On each side of a round lamp housing, 82 mm in outer radius, we need a flat seat for the track that carries the lamp's pivot. The track's foot is 28 mm wide and lies on a vertical plane 87 mm from the beam axis, centred on its height. Two M5 screws pass through track and seat into the housing at axis height, 9.25 and 96.75 mm behind the housing's front end. The part also forms the lamp's side trim: it should run from that front end to the rear handle, 212 mm back, whose ends are 60 mm high. Each side takes about 30 N of lamp weight and a tilting moment of 4 N m. The surface gets warm and is handled. With two per lamp, that makes 6,000 a year.

The shape is the same along its whole length, so it is extruded in aluminium 6063, sawn to 212 mm and drilled. One die gives the flat outside and the 82 mm curve inside, and the piece fits either side of the lamp when turned upside down, with the same end in front.

The section is 60 mm high to match the handle. Two pockets open toward the housing leave a 2.5 mm outer wall and save metal. Between them stays an 11 mm wide rib at axis height, solid from the track to the housing. The screws pass through it in 5.5 mm holes, so tightening them squeezes metal and can't dish the wall. Their 87.5 mm spacing turns the 4 N m into about 46 N at each screw. The outer corners are rounded to 2 mm for the hand, and the rail is powder coated.

The model, in OpenSCAD:

```openscad
// Side rail. x runs forward along the beam axis; the housing's front end lies at x = 72.

$fn = 96;

BLOCK_L = 40;
WALL = 2.5;
BARREL_R = 82;
BARREL_FRONT = 72;
RAIL_Y = 87;
RAIL_H = 60;
BALANCE = 38;  // the lamp slides back until its weight lies on the pivots; the strip's two screws end the travel
STRIP_SCREW_HEAD = 9.5;
STRIP_SCREW_X = [-(BLOCK_L + STRIP_SCREW_HEAD) / 2, BALANCE + (BLOCK_L + STRIP_SCREW_HEAD) / 2];
REAR_X = -140;
RAIL_L = BARREL_FRONT - REAR_X;
eps = 0.01;

module rounded_rect(size, r) {
    offset(r = r) offset(delta = -r) square(size, center = true);
}

module pockets() {
    for (s = [-1, 1])
        translate([RAIL_Y - WALL - 10, s * (RAIL_H / 4 + 1.5)])
            rounded_rect([20, RAIL_H / 2 - 8], 1);
}

// drawn with y to the right and z up
module section() {
    difference() {
        translate([RAIL_Y - 10, 0]) rounded_rect([20, RAIL_H], 2);
        pockets();
        circle(r = BARREL_R, $fn = 720);
    }
}

module screw_holes() {
    for (x = STRIP_SCREW_X)
        translate([x, RAIL_Y + eps, 0])
            rotate([90, 0, 0])
                cylinder(h = 6 + eps, d = 5.5);
}

module rail() {
    difference() {
        translate([REAR_X, 0, 0])
            rotate([90, 0, 90])
                linear_extrude(height = RAIL_L)
                    section();
        screw_holes();
    }
}

rail();
```
